At each end of a mulching drum a greased roller bearing needs closing toward the outside. Datum: the bearing housing's outer face, outward positive.

- Housing: bore 110, flange 200 across, four M12 bolts on a 176 circle at 45 degrees.
- The bearing's outer ring ends at -10 and must be free to move 3 outward. At one end a spacer fills that gap, and the lid takes 1.8 kN of thrust on side slopes.
- The shaft is 60 across up to -3 and 55 beyond. A retaining ring on it, 69 across, ends at -8.
- A shaft seal 55 x 72 x 8 is to sit here.
- Grease comes through an M6 fitting, 10 high, and must reach the rollers from outside, 43 from the axis.
- A pulley 184 across turns at 19.
- Dust, chips, 2,200 rpm.
- 80 a year.

Seal and housing must share the shaft's axis, so the lid is turned from S355 hollow bar, with spigot and seal seat both round that axis. The spigot is 109.9 mm across in the 110 mm bore.

It reaches in 6.8 mm, which leaves the bearing's ring its 3 mm of travel and 0.2 mm over. The spigot's end bears on the spacer where the thrust comes, and 1.8 kN is little for four M12 bolts.

The flange is 8 mm thick, as deep as the seal, which sits flush against a 3 mm shoulder. With the grease fitting it comes to 18 mm, inside the pulley's 19 mm.

Inside the spigot a recess 96 mm across clears the retaining ring. The grease hole opens into it 43 mm from the axis, so fresh grease meets the rollers first.

The model, in build123d:

```python
"""Bearing lid. z runs outward along the shaft from the drum's middle; the housing's outer face lies at z = 870."""

import functools
import math
from build123d import *

S355 = "structural steel S355"
BLACK = "#1b1d24 paint"


def sin(angle):
    return math.sin(math.radians(angle))


def cos(angle):
    return math.cos(math.radians(angle))


def tan(angle):
    return math.tan(math.radians(angle))


def polar(reach, angle, about=(0, 0)):
    return about[0] + reach * cos(angle), about[1] + reach * sin(angle)


def bolt_circle(across, count, about=(0, 0), start=0):
    return [polar(across / 2, start + 360 * k / count, about) for k in range(count)]


def heading(a, b):
    return math.degrees(math.atan2(b[1] - a[1], b[0] - a[0]))


CLEAR = {3: 3.4, 5: 5.5, 6: 6.6, 8: 9, 10: 11, 12: 13.5, 16: 17.5, 20: 22}
SIDE_Y = 850
SIDE_T = 12
BOX_Y = SIDE_Y + SIDE_T
ROTOR_BEARING = (60, 110, 28)
BEARING_Y = 832
BEARING_FLOAT = 3
OUTER_SEAL = (55, 72, 8)
BEARING_END = BEARING_Y + ROTOR_BEARING[2]
SEAT_END = BEARING_END + 7
HOUSING_FLANGE = 8
BEARING_LID_T = 8
HOUSING_BOLTS = bolt_circle(176, 4, start=45)
GREASE_WAY = 43


def listed(title, make, **entry):
    make = functools.cache(make)
    make.title, make.entry = title, entry
    return make


def title_of(make):
    return make.__name__.removeprefix("make_").replace("_", " ").capitalize()


def made(material, finish, **more):
    return lambda make: listed(title_of(make), make, folder=make.__name__.removeprefix("make_"), material=material, finish=finish, **more)


def rounded(points):
    """A closed wire through corners (u, v) or (u, v, radius)."""
    corners, turns = [Vector(p[0], p[1]) for p in points], []
    for k, (here, point) in enumerate(zip(corners, points)):
        if len(point) < 3 or not point[2]:
            turns.append((here, here))
            continue
        back, on = (corners[k - 1] - here).normalized(), (corners[(k + 1) % len(points)] - here).normalized()
        half, r = back.get_angle(on) / 2, point[2]
        turns.append((here + back * (r / tan(half)), here + (back + on).normalized() * (r / sin(half) - r), here + on * (r / tan(half))))
    edges = []
    for k, turn in enumerate(turns):
        run = turn[0] - turns[k - 1][-1]
        assert run.dot(corners[k] - corners[k - 1]) > -1e-6, f"the radii before {points[k]} overlap"
        if run.length > 1e-6:
            edges.append(Edge.make_line(turns[k - 1][-1], turn[0]))
        if len(turn) == 3:
            edges.append(Edge.make_three_point_arc(*turn))
    return Wire(edges)


def profile(outline, holes=None, slots=(), windows=(), plane=Plane.XZ):
    """A sketch: an outline (or a diameter), less holes {d: spots}, slots (from, to, width) and windows."""
    with BuildSketch(plane) as sketch:
        if isinstance(outline, list):
            add(Face(rounded(outline)))
        else:
            Circle(outline / 2)
        for d, spots in (holes or {}).items():
            with Locations(*spots):
                Circle(d / 2, mode=Mode.SUBTRACT)
        openings = [*windows, *(slot(*s) for s in slots)]
        if openings:
            add([Face(rounded(opening)) for opening in openings], mode=Mode.SUBTRACT)
    return sketch.sketch


def slot(a, b, width):
    way, reach = heading(a, b), width / math.sqrt(2)
    return [(*polar(reach, way + turn, end), width / 2) for end, turn in ((b, -45), (b, 45), (a, 135), (a, 225))]


def half_section(points):
    """The sketch that a turned piece is revolved from: corners (r, z) or (r, z, chamfer)."""
    corners = []
    for k, point in enumerate(points):
        here = Vector(*point[:2])
        near = (Vector(*points[k - 1][:2]), Vector(*points[(k + 1) % len(points)][:2]))
        corners += [tuple(here + (n - here).normalized() * point[2])[:2] for n in near] if len(point) > 2 else [point]
    return profile(corners)


def rod(d, a, b):
    return Solid.make_cylinder(d / 2, (Vector(b) - Vector(a)).length, Plane(a, z_dir=Vector(b) - Vector(a)))


BEARING_LID_Y = BOX_Y + HOUSING_FLANGE
SEAT_ROOF = BEARING_END + BEARING_FLOAT + 0.2


@made(S355, BLACK)
def make_bearing_lid():  # bedded in flange sealant
    spigot, seal, top = ROTOR_BEARING[1] / 2 - 0.05, OUTER_SEAL[1] / 2, BEARING_LID_Y + BEARING_LID_T
    with BuildPart() as part:
        revolve(half_section([(48, SEAT_ROOF), (spigot, SEAT_ROOF, 1), (spigot, BEARING_LID_Y), (100, BEARING_LID_Y), (100, top, 1), (seal, top, 0.5),
                              (seal, BEARING_LID_Y), (seal - 3, BEARING_LID_Y), (seal - 3, SEAT_END), (48, SEAT_END)]), Axis.Z)
        add([rod(CLEAR[12], (x, y, BEARING_LID_Y), (x, y, top)) for x, y in HOUSING_BOLTS], mode=Mode.SUBTRACT)
        add(rod(6, (GREASE_WAY, 0, SEAT_END), (GREASE_WAY, 0, top)), mode=Mode.SUBTRACT)
    return part.part


result = make_bearing_lid()
```
